- Two thin antenna leads have to be held at the tail of a small quadcopter, pointing backward, and be changeable by hand.
- Datum: midway between the two tail posts, on the floor; y to the rear, z up.
- Leads: coaxial, 1.13 and 1.37 mm across.
- Posts: 4.5 mm across at x = ±6, between a lower plate at z = 7.1 and an upper one at z = 22.6. The upper plate is fitted last.
- Two battery leads run backward between the posts, on the lower plate: they fill x = ±2.2 up to z = 9.3.
- A lead should stay put against a pull of 2 to 3 N.
- Vibration and crashes are normal service.
- 500 a year.

Friction can hold the leads, so I give each a slit socket drilled slightly small: 1.05 mm for the 1.13 lead and 1.25 mm for the 1.37. The body is sintered PA12, which is springy enough. The sockets are drilled afterwards, because printed bores would vary by as much as the grip needs.

Three 0.5 mm slits free two inner fingers, 1.1 mm thick and 3.5 mm long up to the sockets. Pushed aside by 0.1 mm, a finger presses with about 5 N. With friction of 0.3 on both sides of the lead, that holds 3 N. Nylon creeps, so the grip needs a test after some months.

Collars with 4.7 mm bores slide over the posts. Each has a stay that reaches from plate to plate and fixes its height. The jaw's underside is at z = 10.9, 1.6 mm above the battery leads.

CAD program (CadQuery, mm):

```python
"""Antenna mount. Two collars on the tail standoffs, each with a stay from plate to plate, and between them two sprung sockets for whip antennas"""

import cadquery as cq

BUTTON_H = 1.1
PLATE_T, ARM_T = 1.5, 3
STANDOFF_D = 4.5
NOSE_STANDOFF_L = 20
DECK_STANDOFF_L = NOSE_STANDOFF_L - ARM_T - PLATE_T
NOSE_PLATE_Z = BUTTON_H                          # the craft stands on its screw heads
ARM_Z = NOSE_PLATE_Z + PLATE_T
DECK_Z = ARM_Z + ARM_T
DECK_TOP = DECK_Z + PLATE_T
TAIL_POST_X = 6
LEAD_IN = 0.1
MOUNT_BORE, MOUNT_D = STANDOFF_D + 0.2, 6.5
ANTENNA_MOUNT_Z, ANTENNA_MOUNT_H, STAY_W, STAY_T, STAY_R = 13, 3.6, 4, 1.8, 1.4
WHIPS, WHIP_X, WHIP_Z = (1.13, 1.37), 1.6, 15.4  # the standard coaxial leads of receiver and video antenna
SOCKETS = (1.05, 1.25)                           # 0.1 under the whips: each finger presses with 5 N, and holds 3 N
JAW_W, JAW_L, JAW_FLOOR, FINGER_L, JAW_SLIT = 6, 4, 1, 3.5, 0.5
ON_BED = (True, True, False)

top, slit_z = ANTENNA_MOUNT_Z + ANTENNA_MOUNT_H, WHIP_Z - FINGER_L
posts = [(-TAIL_POST_X, 0), (TAIL_POST_X, 0)]
stay_l = MOUNT_BORE / 2 + STAY_T

collars = (
    cq.Workplane("XY", origin=(0, 0, ANTENNA_MOUNT_Z))
    .pushPoints(posts)
    .circle(MOUNT_D / 2)
    .extrude(ANTENNA_MOUNT_H)
)
bridge = cq.Workplane("XY", origin=(0, 0, ANTENNA_MOUNT_Z)).box(
    2 * TAIL_POST_X, JAW_L, ANTENNA_MOUNT_H, centered=ON_BED
)
stays = (
    cq.Workplane("XY", origin=(0, -stay_l / 2, DECK_TOP))
    .pushPoints(posts)
    .rect(STAY_W, stay_l)
    .extrude(DECK_STANDOFF_L)
    .edges("|Z")
    .fillet(STAY_R)
)
jaw = cq.Workplane("XY", origin=(0, 0, slit_z - JAW_FLOOR)).box(
    JAW_W, JAW_L, top - slit_z + JAW_FLOOR, centered=ON_BED
)
bores = (
    cq.Workplane("XY", origin=(0, 0, DECK_TOP))
    .pushPoints(posts)
    .circle(MOUNT_BORE / 2)
    .extrude(DECK_STANDOFF_L)
)
slits = (
    cq.Workplane("XY", origin=(0, 0, slit_z))
    .pushPoints([(-WHIP_X, 0), (0, 0), (WHIP_X, 0)])
    .rect(JAW_SLIT, JAW_L)
    .extrude(top - slit_z)
)
mount = collars.union(bridge).union(stays).union(jaw).cut(bores).cut(slits)

for side, socket, whip in zip((1, -1), SOCKETS, WHIPS):
    mount = (
        mount.copyWorkplane(cq.Workplane("ZX", origin=(0, JAW_L / 2, 0)))
        .pushPoints([(WHIP_Z, side * WHIP_X)])
        .cskHole(socket, whip + 2 * LEAD_IN, 90, depth=JAW_L)
    )

result = mount
```
